Design a small servo's middle case: motor and sensor below a deck, gears above. x runs from the centre, z up from the lower rim.

- Outline 32.4 × 16.8 mm; cover at z 0, lid at 13.5. The control board lies in the cover, top at z −2.5. Four 1.6 mm screws at (±14.5, ±6.7).
- x −8.2: brass ring, bore 4.5, foot at z 16.4, 228 N sideways. Below, a 9 mm square sensor, top at z 12.3, screwed at x −2, z 7.8, sends up a 2.5 mm shaft.
- x 0.6: pin bush, 4 × 1.7, foot at z 12.1. A 12.3 mm wheel turns here, z 13.9 to 14.9.
- x 7.65: 13 mm motor, face at z 11.5, pilot 4 mm, M1.6 holes at y ±4.5, and a locating hole, 1.5 mm wide and 1.25 deep, at x 12.15. Its 2.5 mm pinion meets that wheel and ends at z 15.1.
- x 7.3: 1.2 mm pin, foot at z 16.2, inside a gear bell of 5.5 mm bore, roof at z 18.1.

50,000 a year.

Every seat has to keep its distance from the others, so one moulding carries them all. PA6-GF30 is stiff enough at 1.1 mm walls, and the volume pays for the mould. It parts at the deck, 1.2 mm thick.

The ring sits on a spigot of 4.56 mm, a 0.06 press. Its 6 mm tower is hollow for the sensor's shaft, so three braces, 2 mm thick, carry the 228 N toward the walls. The tower is cut flat where the 12.3 mm wheel passes.

The short pin stands right over the motor pinion. A hood of 5.1 mm bridges it, leaving 0.2 mm inside the bell, with a window for the wheel. The core that forms its inside passes up through the deck. The pin's socket is 1.19 mm, a light press, in the solid top of the hood.

The motor's pilot bore is 4.02 mm with a lead-in, and ribs below guide the can in. The screw holes are cored from both ends, so draft widens them only from 1.8 to 1.92 mm.

CAD program (build123d, mm):

```python
"""Middle case. Gear deck above, motor and sensor room below. Origin: the middle of its lower rim."""

import math
from collections import namedtuple
from build123d import *

LENGTH = 32.4
WIDTH = 16.8
CORNER_R = 1.0
WALL = 1.1
DRAFT = 0.5
TEXTURE_DRAFT = 1.0
LEAD_IN = 0.3
RIB = 0.8
ROOM_R, FLOOR_R = 0.4, 0.25
LOWER_SEAM_Z = 5.5
UPPER_SEAM_Z = 19.0
SCREW_X = 14.5
SCREW_Y = 6.7
SCREW_CLEAR_D, SCREW_PILOT_D, POST_R = 1.8, 1.25, 1.7
LIP_HEIGHT, LIP_PLAY, SILL_HEIGHT = 1.0, 0.05, 0.2
TONGUE_X, TONGUE_Y = 11.7, 6.2
Gear = namedtuple("Gear", "module teeth shift tip_d")
FIRST_WHEEL = Gear(0.2, 61, -0.75, 12.3)
OUTPUT_X = -8.2
OUTPUT_CENTRES, PIN_CENTRES, MOTOR_CENTRES = 8.8, 6.7, 7.05  # each from the middle pin
MIDDLE_X = OUTPUT_X + OUTPUT_CENTRES
SHORT_X, MOTOR_X = MIDDLE_X + PIN_CENTRES, MIDDLE_X + MOTOR_CENTRES
PLAY = 0.05
Bush = namedtuple("Bush", "d bore_d boss_d")
SHORT_SOCKET_D = 1.19
PIN_BUSH = Bush(4.0, 1.81, 5.8)
BUSH_PRESS = 0.03
DECK_THICK = 1.2
DECK_UNDER_Z = UPPER_SEAM_Z - DECK_THICK
LOWER_BUSH_Z, MIDDLE_PIN_Z, SHORT_PIN_Z, PIN_REST_D = 17.6, 17.8, 21.7, 1.5
FIRST_ROOM = 0.3
FIRST_WAY = FIRST_WHEEL.tip_d + 2 * FIRST_ROOM
HOOD_D, HOOD_FLAT, HOOD_BORE_D, HOOD_INSIDE_Z, HOOD_TOP_Z = 5.1, 1.4, 3.0, 20.9, 23.5
RING_BORE_D = 4.5
RING_PRESS = 0.06
TOWER_D, TOWER_BORE_D, TOWER_TOP_Z, SPIGOT_TOP_Z = 6.0, 2.9, 21.9, 24.3
BRACE_THICK, BRACE_FLAT, BRACE_END_Z = 2.0, 4.5, 20.6
MOTOR_D = 13.0
MOTOR_Z = 17.0
MOTOR_BOSS_D = 4.0
MOTOR_BOSS = 1.0
MOTOR_PILOT_D = 4.02
MOTOR_SCREW_Y = 4.5
PEG_X, PEG_D, PEG_HEIGHT = 4.5, 1.4, 1.0
CRADLE_X, CRADLE_Y, CRADLE_Z, CRADLE_PLAY = MOTOR_X - 5.7, 3.4, 12.0, 0.1
POT_SIZE = 9.0
POT_HEIGHT = 6.5
POT_EAR_X, POT_EAR_D, POT_EAR_THICK, POT_SCREW_LENGTH = 6.2, 3.2, 2.0, 5.0
POT_RIB_PITCH, POT_RIB_HEIGHT, POT_PLAY = 5.0, 2.8, 0.05
POT_UNDER_Z = DECK_UNDER_Z - POT_HEIGHT
BOARD_THICK = 0.8
BOARD_Z = 2.2
BOARD_TOP_Z = BOARD_Z + BOARD_THICK


def slope(degrees):
    return math.tan(math.radians(degrees))


def level(z, base=0.0):
    """The plane at height z, in a piece whose own origin lies at height base."""
    return Plane.XY.offset(z - base)


def case_inset(z):
    """How far the wall stands in at height z: the case is widest at its upper seam."""
    return (z - UPPER_SEAM_Z) * slope(TEXTURE_DRAFT) if z > UPPER_SEAM_Z else (UPPER_SEAM_Z - z) * slope(DRAFT)


SCREW_PLACES = [(sx * SCREW_X, sy * SCREW_Y) for sx in (-1, 1) for sy in (-1, 1)]
LOWER_INSET = case_inset(LOWER_SEAM_Z)
UP = (Align.CENTER, Align.CENTER, Align.MIN)
DOWN = (Align.CENTER, Align.CENTER, Align.MAX)


def case_outline(plane, inset=0.0):
    with BuildSketch(plane) as outline:
        RectangleRounded(LENGTH - 2 * inset, WIDTH - 2 * inset, CORNER_R - inset)
    return outline.sketch


def room_outline(plane, inset, post_r=POST_R, tongues=False):
    """The room inside the walls, less the four screw posts and the ribs that end in tongues."""
    with BuildSketch(plane) as room:
        Rectangle(LENGTH - 2 * inset, WIDTH - 2 * inset)
        with Locations(*[(x + math.copysign(POST_R, x), y + math.copysign(POST_R, y)) for x, y in SCREW_PLACES]):
            RectangleRounded(2 * (POST_R + post_r), 2 * (POST_R + post_r), post_r, mode=Mode.SUBTRACT)
        if tongues:
            with GridLocations(2 * (TONGUE_X + POST_R), 2 * (TONGUE_Y + POST_R), 2, 2):
                Rectangle(2 * POST_R, 2 * POST_R, mode=Mode.SUBTRACT)
        fillet([v for v in room.vertices() if min(LENGTH / 2 - abs(v.X), WIDTH / 2 - abs(v.Y)) < inset + 1e-4], ROOM_R)
    return room.sketch


def drafted(outline, height, angle=DRAFT):
    """A prism on a level outline, upward or downward, that narrows by the draft angle."""
    prisms = []
    for face in outline.faces():
        with BuildPart() as prism:
            extrude(face, height, dir=(0, 0, 1))
            draft([f for f in prism.faces() if abs(f.normal_at().Z) < 0.5], level(face.center().Z), math.copysign(1, height) * angle)
        prisms.append(prism.part)
    return prisms


def chamber(outline, depth):
    """What a core takes out of a case: drafted, and rounded where its walls meet its floor."""
    with BuildPart() as core:
        add(drafted(outline, depth))
        fillet(rim(core, outline.face().center().Z + depth), FLOOR_R)
    return core.part


def rim(part, z):
    """The outer edges of the upward or downward faces at height z."""
    flats = [f for f in part.faces().filter_by(Plane.XY) if abs(f.center().Z - z) < 1e-4]
    return [edge for face in flats for edge in face.outer_wire().edges()]


def lead_in(diameter, size=LEAD_IN):
    """The cone that opens a bore at z = 0; the bore runs toward +z."""
    return Solid.make_cone(diameter / 2 + size, diameter / 2, size)


def window_outline(plane):
    """The opening under the hood's roof: the pinion's bore, and the window toward the first wheel."""
    from_x = SHORT_X - HOOD_FLAT - PLAY
    with BuildSketch(plane) as window:
        with Locations((MOTOR_X, 0)):
            Circle(HOOD_BORE_D / 2)
        with Locations((from_x, 0)):
            Rectangle(MIDDLE_X + FIRST_WAY / 2 - from_x, HOOD_D + 2 * PLAY, align=(Align.MIN, Align.CENTER))
    return window.sketch


base = LOWER_SEAM_Z
inside_y = WIDTH / 2 - LOWER_INSET - WALL
with BuildPart() as case:
    # Walls and deck
    add(drafted(case_outline(level(UPPER_SEAM_Z, base)), base - UPPER_SEAM_Z))
    add(chamber(room_outline(Plane.XY, LOWER_INSET + WALL, tongues=True), DECK_UNDER_Z - base), mode=Mode.SUBTRACT)

    # Tongues in the four corners of the cover, down to the board
    to_x, to_y = SCREW_X - POST_R - LIP_PLAY, inside_y - LIP_PLAY
    with BuildSketch(), GridLocations(TONGUE_X + to_x, TONGUE_Y + to_y, 2, 2):
        RectangleRounded(to_x - TONGUE_X, to_y - TONGUE_Y, ROOM_R - LIP_PLAY)
    extrude(amount=BOARD_TOP_Z - base)
    chamfer(rim(case, BOARD_TOP_Z - base), LEAD_IN / 2)

    # Lip that leads the lid on, cut down to a sill where the first wheel slides in
    with BuildPart() as lip:
        extrude(room_outline(level(UPPER_SEAM_Z, base), WALL + LIP_PLAY, POST_R + LIP_PLAY), LIP_HEIGHT)
        chamfer(rim(lip, UPPER_SEAM_Z + LIP_HEIGHT - base), LEAD_IN)
        with Locations((0, 0, UPPER_SEAM_Z - base)):
            Box(LENGTH - 2 * (WALL + LIP_PLAY + RIB), WIDTH - 2 * (WALL + LIP_PLAY + RIB), LIP_HEIGHT, align=UP, mode=Mode.SUBTRACT)
            with Locations((MIDDLE_X, 0, SILL_HEIGHT)):
                Box(FIRST_WAY, WIDTH, LIP_HEIGHT, align=UP, mode=Mode.SUBTRACT)

    # Tower under the output gear, flat on its unloaded side to clear the first wheel, and the spigot for the journal ring
    with BuildSketch(level(UPPER_SEAM_Z, base)):
        with Locations((OUTPUT_X, 0)):
            Circle(TOWER_D / 2)
        with Locations((MIDDLE_X, 0)):
            Rectangle(FIRST_WAY, WIDTH, mode=Mode.SUBTRACT)
    extrude(amount=TOWER_TOP_Z - UPPER_SEAM_Z, taper=DRAFT)
    with Locations((OUTPUT_X, 0, TOWER_TOP_Z - base)):
        Cylinder((RING_BORE_D + RING_PRESS) / 2, SPIGOT_TOP_Z - TOWER_TOP_Z, align=UP)
    chamfer(rim(case, SPIGOT_TOP_Z - base), LEAD_IN)

    # Braces from the tower toward three walls
    for heading, wall in (((0, 1, 0), WIDTH / 2), ((0, -1, 0), WIDTH / 2), ((-1, 0, 0), LENGTH / 2 + OUTPUT_X)):
        reach, height = wall - WALL - LIP_PLAY - RIB / 2, TOWER_TOP_Z - UPPER_SEAM_Z
        with BuildSketch(Plane((OUTPUT_X, 0, UPPER_SEAM_Z - base), x_dir=heading, z_dir=Vector(heading).cross(Vector(0, 0, 1)))):
            Polygon((0, 0), (reach, 0), (reach, BRACE_END_Z - UPPER_SEAM_Z), (BRACE_FLAT, height), (0, height), align=None)
        extrude(amount=BRACE_THICK / 2, both=True)

    # Way for the sensor's shaft
    with BuildSketch(level(DECK_UNDER_Z, base)), Locations((OUTPUT_X, 0)):
        Circle(TOWER_BORE_D / 2)
    extrude(amount=SPIGOT_TOP_Z - DECK_UNDER_Z, taper=DRAFT, mode=Mode.SUBTRACT)
    with Locations((OUTPUT_X, 0, DECK_UNDER_Z - base)):
        add(lead_in(TOWER_BORE_D - PLAY), mode=Mode.SUBTRACT)

    # Hood that bridges the motor pinion and carries the short pin
    with BuildSketch(level(UPPER_SEAM_Z, base)), Locations((SHORT_X, 0)):
        Circle(HOOD_D / 2)
        with Locations((-HOOD_FLAT, 0)):
            Rectangle(HOOD_D, HOOD_D, align=(Align.MAX, Align.CENTER), mode=Mode.SUBTRACT)
    extrude(amount=HOOD_TOP_Z - UPPER_SEAM_Z, taper=DRAFT)

    # Motor seat and bush boss under the deck
    with BuildSketch(level(DECK_UNDER_Z, base)):
        with Locations((MOTOR_X, 0)):
            Rectangle(2 * POST_R, 2 * inside_y)
            Circle(MOTOR_BOSS_D / 2 + 2 * RIB)
            SlotCenterPoint((PEG_X / 2, 0), (PEG_X, 0), PEG_D + RIB)
        with Locations((MIDDLE_X, 0)):
            Circle(PIN_BUSH.boss_d / 2)
            Rectangle(MOTOR_CENTRES, PIN_BUSH.d, align=(Align.MIN, Align.CENTER))
    extrude(amount=MOTOR_Z - DECK_UNDER_Z)

    # A peg lines the motor up with its screws, and lets it seat with the right polarity only
    with Locations((MOTOR_X + PEG_X, 0, MOTOR_Z - base)):
        Cylinder(PEG_D / 2, PEG_HEIGHT, align=DOWN)
    chamfer(rim(case, MOTOR_Z - PEG_HEIGHT - base), LEAD_IN)

    # Three ribs that guide the motor in
    with BuildSketch(level(DECK_UNDER_Z, base), mode=Mode.PRIVATE) as cradle:
        with GridLocations(0, CRADLE_Y + inside_y + WALL / 2, 1, 2), Locations((CRADLE_X, 0)):
            Rectangle(WALL, inside_y + WALL / 2 - CRADLE_Y)
        with Locations((MOTOR_X, 0)):
            Rectangle((LENGTH - WALL) / 2 - MOTOR_X, WALL, align=(Align.MIN, Align.CENTER))
            Circle(MOTOR_D / 2 + CRADLE_PLAY, mode=Mode.SUBTRACT)
    add(drafted(cradle.sketch, CRADLE_Z - DECK_UNDER_Z))

    # Ribs round the potentiometer, and the boss for its screw
    with BuildSketch(level(DECK_UNDER_Z, base)), Locations((OUTPUT_X, 0)):
        with GridLocations(POT_RIB_PITCH, 0, 2, 1):
            Rectangle(RIB, 2 * inside_y)
        with GridLocations(0, POT_RIB_PITCH, 1, 2):
            Rectangle(LENGTH / 2 - WALL + OUTPUT_X, RIB, align=(Align.MAX, Align.CENTER))
        Rectangle(POT_SIZE + 2 * POT_PLAY, POT_SIZE + 2 * POT_PLAY, mode=Mode.SUBTRACT)
    extrude(amount=-POT_RIB_HEIGHT)
    with Locations((OUTPUT_X + POT_EAR_X, 0, DECK_UNDER_Z - base)):
        Cone(POT_EAR_D / 2, POT_EAR_D / 2 + POT_PLAY, POT_HEIGHT - POT_EAR_THICK, align=DOWN)
    with Locations((OUTPUT_X + POT_EAR_X, 0, POT_UNDER_Z - base)):
        Cylinder(SCREW_PILOT_D / 2, POT_SCREW_LENGTH + 0.5, align=UP, mode=Mode.SUBTRACT)

    # Motor pilot, window and screw holes
    add(drafted(window_outline(level(MOTOR_Z, base)), HOOD_INSIDE_Z - MOTOR_Z), mode=Mode.SUBTRACT)
    with Locations((MOTOR_X, 0, MOTOR_Z - base)):
        Cylinder(MOTOR_PILOT_D / 2, MOTOR_BOSS + 2 * PLAY, align=UP, mode=Mode.SUBTRACT)
        add(lead_in(MOTOR_PILOT_D), mode=Mode.SUBTRACT)
        with GridLocations(0, 2 * MOTOR_SCREW_Y, 1, 2):
            Cylinder(SCREW_CLEAR_D / 2, UPPER_SEAM_Z - MOTOR_Z, align=UP, mode=Mode.SUBTRACT)

    # Sockets for the lower bush and the short pin, and the rest for the middle pin
    for x, socket_d, floor, mouth in ((MIDDLE_X, PIN_BUSH.d - BUSH_PRESS, LOWER_BUSH_Z, UPPER_SEAM_Z), (SHORT_X, SHORT_SOCKET_D, SHORT_PIN_Z, HOOD_TOP_Z)):
        with Locations((x, 0, mouth - base)):
            Cylinder(socket_d / 2, mouth - floor, align=DOWN, mode=Mode.SUBTRACT)
            Cone(socket_d / 2, socket_d / 2 + LEAD_IN / 2, LEAD_IN, align=DOWN, mode=Mode.SUBTRACT)
    with Locations((MIDDLE_X, 0, LOWER_BUSH_Z - base)):
        Cylinder(PIN_REST_D / 2, MIDDLE_PIN_Z - LOWER_BUSH_Z, align=UP)

    # Case screw holes, cored from both ends
    half, waist_r = (UPPER_SEAM_Z - base) / 2, SCREW_CLEAR_D / 2
    with Locations(*SCREW_PLACES), Locations((0, 0, half)):
        Cone(waist_r, waist_r + half * slope(DRAFT), half, align=UP, mode=Mode.SUBTRACT)
        Cone(waist_r + half * slope(DRAFT), waist_r, half, align=DOWN, mode=Mode.SUBTRACT)

result = case.part
```
